A quadcopter's pilot steers by a small nose camera, and this piece holds it at a tilt set by hand.

Datum: frame middle on the floor plate's top face; x forward, z up.
- Two round spacers, 5 mm across, stand at (24.5, ±14). The roof plate is 22 mm above the floor. The piece goes on from above before the roof does.
- Camera: 14 mm wide, one M2 screw in each side, on an axis at about x = 30.5, z = 13.4, with a little fore-and-aft adjustment.
- A nut at (20.5, 0), 5.6 mm across and 1.5 mm high, stays clear.
- The floor plate's nose ends in points at x = 39.5, y = ±8.6, with a notch between them back to x = 30.2. Nothing may overhang it, because propellers pass close by.
- Frequent crashes; wet grass.
- 300 a year, so no tooling. The shop prints no soft plastics.

With tooling ruled out, the mount is printed in PA12, the toughest plastic available here, standing on its floor.

Two cheeks leave 14.3 mm for the camera. The camera's own screws pull them in, and friction holds the tilt. Each screw passes a 2.4 mm slot with 1.2 mm of travel, and its head sits in a recess that leaves 2.85 mm of cheek under it.

The cheeks swell into sleeves round the spacers, reamed to 5.1 mm so that they slide. The plates trap the piece, so it needs no screws of its own. It is 21 mm tall in a gap of 22 mm, because the print scatters by some 0.3 mm either way: at the full 22 mm, a tall one would hold the roof off the spacers and a short one would rattle. The 0.7 to 1.3 mm left open is filled by foam tape 2 mm thick, a strip of 6 x 3 mm stuck lengthwise on top of each cheek, just ahead of the spacer and inside the edges. Squeezed to between 35 and 65% of its thickness, it presses the piece down on the floor plate, yet is too soft to lift the roof. It is closed-cell, so wet grass doesn't soak it.

A 1 mm floor joins the cheeks under the camera. That alone would be limp, so a sill 2.2 mm thick and 4.4 mm high ties them behind it, 0.2 mm clear of the nut. That is less than the print's scatter, so a sill that touches the nut must have its back filed until it clears. The outline follows the plate's nose, and the inside flares toward the points to open the view. There nothing is left for scatter: an edge that overhangs the plate must be rubbed back flush.

The part in CadQuery (millimetres):

```python
"""Camera mount."""

import math

import cadquery as cq

STANDOFF_X, STANDOFF_Y = 24.5, 14
LEAD_IN = 0.3  # at the mouths that the standoffs enter
STANDOFF_D, STANDOFF_L = 5, 22
EAR_R = 4.4  # round each standoff
SPIKE_X, SPIKE_Y, SPIKE_LAND = 39.5, 8.6, 0.8
SPIKE_FLANK_ANGLE = 36  # where the flank leaves the front ear
MAIN_NOTCH = [(30.2, 0), (32.4, 5.2)]
CAMERA_W, CAMERA_PLAY = 14, 0.3  # 14 x 14 nano camera; its two M2 side screws draw the cheeks in and hold its tilt
MOUNT_H = STANDOFF_L - 1  # trapped between the plates; foam tape 2 thick on the cheeks, squeezed to half, fills the gap
MOUNT_BORE = STANDOFF_D + 0.1  # reamed, slides on the standoffs
MOUNT_FLOOR_T, MOUNT_BACK = 1, 25
SILL_X, SILL_L, SILL_T, SILL_H = 24.6, 20, 2.2, 4.4  # ties the cheeks together, between the press nut and the camera
CHEEK_FLARE_X = 33
CHEEK_BACK_ANGLE = 225  # where the back of a cheek leaves its sleeve
CAMERA_X, CAMERA_Z, CAMERA_TRAVEL = 30.5, 13.4, 1.2
CAMERA_HOLE, CAMERA_RECESS = 2.4, 4.2
CAMERA_SEAT_Y = 10  # floor of the recess
FRONT_STANDOFFS = [(STANDOFF_X, sy * STANDOFF_Y) for sy in (1, -1)]


def ear_point(x, angle):
    """A point on the ear round the left standoff at x."""
    a = math.radians(angle)
    return (x + EAR_R * math.cos(a), STANDOFF_Y + EAR_R * math.sin(a))


root, shoulder = MAIN_NOTCH
inner, outer = (SPIKE_X, SPIKE_Y - SPIKE_LAND / 2), (SPIKE_X, SPIKE_Y + SPIKE_LAND / 2)
half = (CAMERA_W + CAMERA_PLAY) / 2

# The notch between the spikes, complete on the left half
notch = (
    cq.Workplane("XY")
    .moveTo(shoulder[0], -shoulder[1])
    .threePointArc(root, shoulder)
    .tangentArcPoint(inner, relative=False)
    .lineTo(SPIKE_X, 0)
    .close()
    .extrude(MOUNT_H)
)

# Left half: back, sleeve, flank and spike
mount = (
    cq.Workplane("XY")
    .moveTo(MOUNT_BACK, 0)
    .lineTo(MOUNT_BACK, half)
    .lineTo(*ear_point(STANDOFF_X, CHEEK_BACK_ANGLE))
    .threePointArc(
        ear_point(STANDOFF_X, (CHEEK_BACK_ANGLE + SPIKE_FLANK_ANGLE) / 2),
        ear_point(STANDOFF_X, SPIKE_FLANK_ANGLE),
    )
    .tangentArcPoint(outer, relative=False)
    .lineTo(SPIKE_X, 0)
    .close()
    .extrude(MOUNT_H)
    .cut(notch)
    .mirror("XZ", union=True)
)

# Room for the camera, flared toward the spikes
room = [(0, half), (CHEEK_FLARE_X, half), inner]
mount = mount.cut(
    cq.Workplane("XY", origin=(0, 0, MOUNT_FLOOR_T))
    .polyline(room + [(x, -y) for x, y in reversed(room)])
    .close()
    .extrude(MOUNT_H)
)
mount = mount.union(
    cq.Workplane("XY", origin=(SILL_X, 0, 0)).box(SILL_T, SILL_L, SILL_H, centered=(True, True, False))
)

mount = mount.cut(cq.Workplane("XY").pushPoints(FRONT_STANDOFFS).circle(MOUNT_BORE / 2).extrude(MOUNT_H))
mount = mount.faces("<Z").edges(cq.selectors.RadiusNthSelector(0)).chamfer(LEAD_IN)

# Camera screw slots, and the recesses for their heads
mount = mount.cut(
    cq.Workplane("XZ")
    .center(CAMERA_X, CAMERA_Z)
    .slot2D(CAMERA_TRAVEL + CAMERA_HOLE, CAMERA_HOLE)
    .extrude(CAMERA_SEAT_Y, both=True)
)
for side in (1, -1):
    mount = mount.cut(
        cq.Workplane("XZ")
        .workplane(offset=side * CAMERA_SEAT_Y)
        .center(CAMERA_X, CAMERA_Z)
        .slot2D(CAMERA_TRAVEL + CAMERA_RECESS, CAMERA_RECESS)
        .extrude(side * STANDOFF_Y)
    )

result = mount
```
